On each driven wheel a plastic gear, 5 mm thick, has to be held flat against the hub's 40 mm boss; this part does the holding, and the robot needs two a year. From the gear's free face, the hub's 15.95 mm spigot stands out 2.5 mm and must stay free to seat on a 15 mm axle collar beyond it. Two 3 mm drive pins also stand out 2.5 mm, on a 13 mm radius at 0° and 180°. They carry the peak torque of 1 N m. Three M3 threads in the hub lie on a 13.5 mm radius at 30°, 150° and 270°. Everything here turns with the wheel, past fixed screw heads 4.5 mm from the gear's face and a pinion whose teeth come to 31.2 mm from the axis.

With the pins carrying the torque, this part only has to press evenly. It is a turned aluminium ring, 40 mm across like the boss, so the plastic is squeezed between equal faces.

Its 3 mm thickness comes from both sides. It covers the 2.5 mm that spigot and pins stand out, and it leaves 1.5 mm to the fixed screw heads. Raised heads would use up that gap, so the three M3 screws are countersunk flush. Their cones are 1.7 mm deep, with 1.3 mm of full plate beneath.

The 16.5 mm bore passes the spigot and the collar without touching either, so clamping the gear never disturbs the wheel's own seat. The pins pass through 3.3 mm holes with play, because they are already held in hub and gear, and a third tight fit would fight the other two.

The model, in CadQuery:

```python
"""Pressure plate. Three screws draw it and the gear against the hub's boss.

The screw heads lie flush with z = 0; the gear's free face is at z = PRESSURE_T."""

import math
import cadquery as cq

M3_CLEAR = 3.4
M3_SUNK_D = 6.72
DOWEL_SLIP = 3.3
LEAD_IN = 0.4
HUB_SCREW_R = 13.5
DRIVE_PIN_R = 13
PRESSURE_D = 40
PRESSURE_T = 3
PRESSURE_BORE = 16.5


def polar(radius, angle):
    return radius * math.cos(math.radians(angle)), radius * math.sin(math.radians(angle))


def both(x, y):
    """A point and its twin, half a turn about the upright axis."""
    return [(x, y), (-x, -y)]


HUB_SCREWS = [polar(HUB_SCREW_R, a) for a in (90, 210, 330)]
DRIVE_PINS = both(DRIVE_PIN_R, 0)

# The underside looks along -z, with its y axis along the plate's -y.
underside = cq.Workplane(cq.Plane(origin=(0, 0, 0), xDir=(1, 0, 0), normal=(0, 0, -1)))
top = cq.Workplane("XY", origin=(0, 0, PRESSURE_T))

result = (
    cq.Workplane("XY")
    .circle(PRESSURE_D / 2)
    .circle(PRESSURE_BORE / 2)
    .extrude(PRESSURE_T)
    .edges("%CIRCLE")
    .chamfer(LEAD_IN)
    .copyWorkplane(underside)
    .pushPoints(HUB_SCREWS)
    .cskHole(M3_CLEAR, M3_SUNK_D, 90)
    .copyWorkplane(top)
    .pushPoints(DRIVE_PINS)
    .cskHole(DOWEL_SLIP, DOWEL_SLIP + 2 * 0.3, 90)
)
```
